Three of these carry the middle of a switchgear panel between two steel posts in a control cabinet. The posts' facing sides are 200 mm apart, and the panel, 3 mm thick, lies against their outer faces. It is fixed with M6 × 10 screws at ±80 mm from the middle, put in from the panel's side. The loaded panel weighs about 40 kg; if the three carried all of it, each would take 130 N downward. Fitting a device adds a push of 100 N square to the panel. With four cabinets in a cell and twelve cells a year, 144 are needed.

Strength hardly matters here; the thread does. A 10 mm screw through 3 mm of panel leaves 7 mm, so the bar is 8 mm thick and tapped right through, and the screw's end stays inside.

It is a plain strip of stainless 304, laser-cut to 200 × 18 mm, then drilled and tapped M6 at ±80 mm. It fits between the posts and is welded at both ends, flush with their outer faces, so the panel lies flat on posts and bars together.

The 18 mm stand upright, and leave 6 mm of metal above and below each thread. The screws sit only 20 mm from the posts. With 65 N on each, the bar sees 1.3 Nm on 432 mm³, or 3 MPa; the 100 N push adds about 5 MPa. A thinner bar would carry that too, but would hold fewer turns of thread.

CAD program (CadQuery, mm):

```python
"""Backplate bar. It spans two frame posts."""

import cadquery as cq

FRAME_TUBE_W, FRAME_SPAN = 60, 130
NUT_STRIP_W, NUT_STRIP_T = 18, 8  # gives thin sheet two M6 threads
BACKPLATE_BOLTS = (-80, 80)

length = 2 * FRAME_SPAN - FRAME_TUBE_W

result = (
    cq.Workplane("XY")
    .box(length, NUT_STRIP_W, NUT_STRIP_T, centered=(True, True, False))
    .faces(">Z")
    .workplane(origin=(0, 0, NUT_STRIP_T))
    .pushPoints([(x, 0) for x in BACKPLATE_BOLTS])
    .hole(6)
)
```
